- Guides air into and out of a 50 mm compressor wheel: 36 mm inlet, 5 mm wide at the rim, 18 mm long.
- Datum: centre of the wheel's back, z towards the air inlet.
- Backplate: 103.92 mm rim with an O-ring, from z = -9.2 to 1.5.
- Inlet duct, 44 mm bore: centre (-87, 0, 93), facing -x; M6 threads 36 mm either side along z.
- Delivery pipe, 42 mm bore: centre (-104, 59, 26), facing (-0.62, 0.57, 0.54); 6.6 mm holes 37 mm either side along (0.73, 0.15, 0.67).
- Also carries an oil block on an M6 screw at (-4, 83, 27), facing z, and a 26 × 31 mm data plate at (-51, 33, 88), facing y, on an M3 screw at (-51, 33, 94).
- Air at 2.2 bar, about 180 °C. 40,000 a year.

Aluminium A356, gravity die cast with sand cores, suits the closed scroll and the inlet elbow. At 2.2 bar the 16.5 mm radius scroll sees only 0.22 × 16.5 / 4 = 0.9 MPa, so casting sets the 4 mm wall, not pressure.

The elbow turns on a 44 mm bend and narrows from 42 mm to the wheel's 36.8 mm bore. That bore runs on to z = 36, into the inlet's cone; stopped at z = 26, it would leave the core's 34 mm throat and a 1.4 mm step ahead of the wheel. The scroll grows to 33 mm bore and runs on through two bends to the delivery flange. The bore follows the wheel with a 0.4 mm gap.

The backplate enters a 104 mm bore through a 30° lead, which saves its O-ring from the edge. The housing's face is at z = -9, so the plate stands 0.2 mm proud and washers under four M6 bolts nip it. The bolt hole at (-40, 40) ends under the delivery run. At 12.5 mm deep it would leave only 1.0 mm there, where the wall should be 4 mm, and a core that sits 1 mm off would let the drill through. So the four holes are 11 mm deep, with 9.5 mm of thread cut by a bottoming tap: the bolts reach 9 mm, and 2.5 mm of wall stays, or 1.5 mm with such a core.

Both pipe flanges carry O-ring grooves, so the ducts stay plain. The inlet flange has through holes, the outlet flange threads. Pads for oil block and data plate are cast on.

The model, in FreeCAD:

```python
"""HP compressor housing."""

import FreeCAD as App
import Part
from FreeCAD import Vector
from math import acos, atan2, cos, degrees, hypot, radians, sin, tan

X = Vector(1, 0, 0)
Y = Vector(0, 1, 0)
Z = Vector(0, 0, 1)
PITCHES = {3: 0.5, 6: 1}


def aim(turn, rise):
    return Vector(cos(radians(turn)) * cos(radians(rise)), sin(radians(turn)) * cos(radians(rise)), sin(radians(rise)))


def polar(r, angle):
    return r * cos(radians(angle)), r * sin(radians(angle))


def facing(origin, normal, across=X):
    """A plane whose x lies as near to `across` as it can."""
    return App.Placement(origin, App.Rotation(across, normal.cross(across), normal, "ZXY"))


def normal_of(plane):
    return plane.Rotation.multVec(Z)


CLEARANCE = {6: 6.6}
ALLOY = 4
TIP_GAP = 0.4
SEAL_GROOVE = (3.4, 1.9)
DECK = 106  # height of the wheel's axis above the engine's head face
LEAD, LEAD_L = 0.7, 1.2  # 30 degree cones that lead the seals into their bores
PLATE_BACK = 9
DISC = 1.5

# the compressor wheel: its eye, width of the blades at the rim, length, and radius of the shroud line
EYE, WIDTH, LENGTH, BEND = 18, 5, 18, 6
VOLUTE_R, VOLUTE = 39.5, 16.5  # radius and size of the compressor scroll at its outlet
VOLUTE_Z = WIDTH + 4 + VOLUTE
PLATE_R = 52
LOBES = (45, 135, 225, 315)  # angles of the compressor bolts
COLD = facing(Vector(203, 137, DECK), X, Y)
COLD_BOLTS = [facing(COLD.multVec(Vector(*polar(PLATE_R + 5, a), -PLATE_BACK)), X * -1, Y) for a in LOBES]

HP_INLET = facing(Vector(296, 50, DECK), Y * -1)
INLET_RIM = [(36, 0, 8), (0, 0, 29), (-36, 0, 8), (0, 0, 29)]
INLET_BOLTS = [(36, 0), (-36, 0)]
BYPASS_WAY, SPIGOT_WAY, BRANCH_WAY = aim(28, 18), aim(-45, 53), aim(109, 33)
JUNCTION_KNEE = Vector(280, -194, 120) + BYPASS_WAY * 66
BRANCH_FOOT = JUNCTION_KNEE + SPIGOT_WAY * 18
PIPE_EARS = [(37, 0, 8), (0, 0, 30), (-37, 0, 8), (0, 0, 30)]
PIPE_BOLTS = [(37, 0), (-37, 0)]
PIPE_KNEE, PIPE_START = BRANCH_FOOT + BRANCH_WAY * (44 + 112), Vector(229, 33, 165)
HP_OUTLET = facing(PIPE_START, PIPE_KNEE - PIPE_START, aim(45, 10))
SEAL = 46  # bore of the O-rings in the flanges
PIPE_R = 21
DATA_PLATE = Vector(291, 86, 139)
RIVET_AT = Vector(6, 0, 0)
BLOCK_AT = Vector(230, 100, 168)
BLOCK_SCREW = (33, 21)
BLOCK_SEAT = facing(BLOCK_AT + Vector(0, *BLOCK_SCREW), X, Y)


def turned(profile, plane, arc=360, through=None):
    """A profile of (r, z) turned about the plane's z; an arc closes it if it has a point to go through."""
    points = [Vector(r, 0, z) for r, z in profile]
    if through:
        last = Part.Arc(points[-1], Vector(through[0], 0, through[1]), points[0])
    else:
        last = Part.LineSegment(points[-1], points[0])
    wire = Part.Wire([*Part.makePolygon(points).Edges, last.toShape()])
    solid = Part.Face(wire).revolve(Vector(0, 0, 0), Z, arc)
    solid.Placement = plane
    return solid


def ring(plane, inner, outer, z0, z1):
    return turned([(inner, z0), (outer, z0), (outer, z1), (inner, z1)], plane)


def pad(plane, circles, z0, z1):
    """A plate inside a belt that runs anticlockwise round circles (x, y, r)."""
    onward = circles[1:] + circles[:1]
    ways = [
        degrees(atan2(b[1] - a[1], b[0] - a[0]) - acos((a[2] - b[2]) / hypot(b[0] - a[0], b[1] - a[1])))
        for a, b in zip(circles, onward)
    ]

    def on(circle, angle):
        x, y = polar(circle[2], angle)
        return Vector(circle[0] + x, circle[1] + y, z0)

    belt = []
    for i, circle in enumerate(circles):
        start, end = ways[i - 1], ways[i]
        middle = start + (end - start) % 360 / 2
        belt.append(Part.Arc(on(circle, start), on(circle, middle), on(circle, end)).toShape())
        belt.append(Part.LineSegment(on(circle, end), on(onward[i], end)).toShape())
    plate = Part.Face(Part.Wire(belt)).extrude(Vector(0, 0, z1 - z0))
    plate.Placement = plane
    return plate


def duct(points, r, bend):
    """A round run through the points, with bends of one radius."""
    at, way = points[0], (points[1] - points[0]).normalize()
    section = Part.Face(Part.Wire(Part.makeCircle(r)))
    section.Placement = facing(at, way, aim(200, -30))
    pieces = []
    for knee, after in zip(points[1:], points[2:]):
        onward = (after - knee).normalize()
        turn = way.getAngle(onward)
        trim = bend * tan(turn / 2)
        start = knee - way * trim
        pieces.append(section.extrude(start - at))
        section = section.translated(start - at)
        axis = way.cross(onward).normalize()
        centre = start + axis.cross(way) * bend
        pieces.append(section.revolve(centre, axis, degrees(turn)))
        section = section.rotated(centre, axis, degrees(turn))
        at, way = knee + onward * trim, onward
    pieces.append(section.extrude(points[-1] - at))
    return pieces[0].multiFuse(pieces[1:])


def scroll(wall, seam):
    """A snail of round section (radius, z, size) that narrows over 315 degrees."""
    tail = VOLUTE / 3
    big, small = (VOLUTE_R, VOLUTE_Z, VOLUTE), (PLATE_R - 4.5 - tail, WIDTH + 4 + tail, tail)
    wires = []
    for i in range(15):
        r, z, size = (a + (b - a) * i / 14 for a, b in zip(big, small))
        wire = Part.Wire(Part.makeCircle(size + wall))
        wire.Placement = (
            COLD
            * App.Placement(Vector(0, 0, 0), App.Rotation(Z, 90 - (315 + 2.4 * wall) * i / 14))
            * App.Placement(Vector(r, 0, z), App.Rotation(X, 90))
            * App.Placement(Vector(0, 0, 0), App.Rotation(Z, seam))
        )
        wires.append(wire)
    return Part.makeLoft(wires, True, False, False, 8)


def tapped(plane, d, depth, thread):
    """A hole that goes down from the origin of its plane, tapped as deep as `thread`."""
    core = (d - PITCHES[d]) / 2
    return turned([(0, 0), (d / 2, 0), (d / 2, -thread), (core, -thread), (core, -depth),
                   (0, -depth - core * tan(radians(20)))], plane)


def run_on(points, by=14):
    """The same run, carried on through the flange at its end."""
    return [*points[:-1], points[-1] + (points[-1] - points[-2]).normalize() * by]


HP_EYE = COLD.Base + X * (LENGTH + 12)
EYE_PLANE = facing(HP_EYE, X, Y)
HP_ELBOW = [HP_EYE + X * 16, Vector(HP_INLET.Base.x, HP_EYE.y, DECK), HP_INLET.Base]
MOUTH = COLD.multVec(Vector(0, VOLUTE_R, VOLUTE_Z))
HP_TRUNK = [MOUTH, MOUTH - Y * 26, PIPE_START - normal_of(HP_OUTLET) * 26, PIPE_START]


def compressor_body():
    top = WIDTH + 11.5
    x, y = polar(3, 45)
    profile = [
        (PLATE_R + 2, top),
        (EYE + 8, top),
        (EYE + 6, LENGTH + 14),
        (0, LENGTH + 14),
        (0, -PLATE_BACK),
        (PLATE_R + 5, -PLATE_BACK),
        (PLATE_R + 5, top - 3),
    ]
    body = turned(profile, COLD, through=(PLATE_R + 2 + x, top - 3 + y)).fuse(scroll(ALLOY, 270))
    for seat in COLD_BOLTS:
        boss = turned([(0, 0), (7.5, 0), (7, -25), (0, -25)], seat)
        boss = boss.makeFillet(2, [e for e in boss.Edges if e.BoundBox.XMin > seat.Base.x + 24])
        body = body.fuse(boss)
    return body


def hp_compressor_skin():
    back = COLD.Base.x - PLATE_BACK - BLOCK_AT.x
    plate = Part.makeBox(28, 34, 16, DATA_PLATE - Vector(14, 17, 16))
    plate = plate.makeFillet(3, [e for e in plate.Edges if e.BoundBox.ZLength > 15])
    return (
        compressor_body()
        .fuse(turned([(0, -2), (EYE + 4.5, -2), (PIPE_R + ALLOY, 16), (0, 16)], EYE_PLANE))
        .fuse(duct(HP_ELBOW, PIPE_R + ALLOY, 44))
        .fuse(duct(HP_TRUNK, VOLUTE + ALLOY, 26))
        .fuse(pad(HP_INLET, INLET_RIM, 0, -8))
        .fuse(pad(HP_OUTLET, PIPE_EARS, 0, -11))
        .fuse(pad(BLOCK_SEAT, [(0, 0, 9), (4, -44, 15)], back + 1, back + 17))
        .fuse(Part.makeCylinder(8, -back - 2, BLOCK_SEAT.Base, X * -1))
        .fuse(plate)
    )


def hp_compressor_core():
    # from the diffuser into the scroll, up to the tongue
    slot = [(PLATE_R - r, z) for r, z in ((16, DISC + 1), (4, DISC + 1), (4, WIDTH + 7.5), (16, WIDTH + 7.5))]
    tongue = facing(COLD.Base, X, COLD.Rotation.multVec(Vector(*polar(1, 138), 0)))
    return (
        scroll(0, 100)
        .fuse(turned(slot, tongue, 310))
        .fuse(turned([(0, -14), (EYE - 1, -14), (EYE - 1, 0), (PIPE_R, 16), (0, 16)], EYE_PLANE))
        .fuse(duct(run_on(HP_ELBOW), PIPE_R, 44))
        .fuse(duct(run_on(HP_TRUNK), VOLUTE, 26))
    )


def compressor_bore():
    eye, width = EYE + TIP_GAP, WIDTH + TIP_GAP
    x, y = polar(BEND, 45)
    profile = [
        (eye, width + BEND),
        (eye, LENGTH + 18),  # runs out into the inlet's cone, without a step
        (0, LENGTH + 18),
        (0, -PLATE_BACK - 1),
        (PLATE_R, -PLATE_BACK - 1),
        (PLATE_R, DISC),
        (PLATE_R - 3, DISC),
        (PLATE_R - 3, width),
        (eye + BEND, width),
    ]
    return turned(profile, COLD, through=(eye + BEND - x, width + BEND - y))


def seat_lead():
    return turned([(0, -LEAD_L), (PLATE_R + 2 * LEAD, -LEAD_L), (PLATE_R - LEAD, 2 * LEAD_L), (0, 2 * LEAD_L)],
                  facing(COLD.Base - X * PLATE_BACK, X, Y))


housing = hp_compressor_skin().cut(hp_compressor_core()).cut(compressor_bore()).cut(seat_lead())
for flange in (HP_INLET, HP_OUTLET):
    housing = housing.cut(ring(flange, SEAL / 2, SEAL / 2 + SEAL_GROOVE[0], -SEAL_GROOVE[1], 0))

for seat in COLD_BOLTS:
    housing = housing.cut(tapped(seat, 6, 11, 9.5))  # bottoming tap; one hole ends under the delivery run
for x, y in INLET_BOLTS:
    foot = HP_INLET.multVec(Vector(x, y, -8))
    housing = housing.cut(Part.makeCylinder(CLEARANCE[6] / 2, 8.5, foot, normal_of(HP_INLET)))
for x, y in PIPE_BOLTS:
    foot = HP_OUTLET.multVec(Vector(x, y, -11))
    housing = housing.cut(Part.makeCylinder(3, 11, foot, normal_of(HP_OUTLET)))
housing = housing.cut(tapped(BLOCK_SEAT, 6, 16, 13))
housing = housing.cut(tapped(facing(DATA_PLATE + RIVET_AT, Z), 3, 6.5, 4.8))

# the origin lies on the compressor wheel's back
result = housing.removeSplitter()
result.Placement = COLD.inverse()
Part.show(result)
```
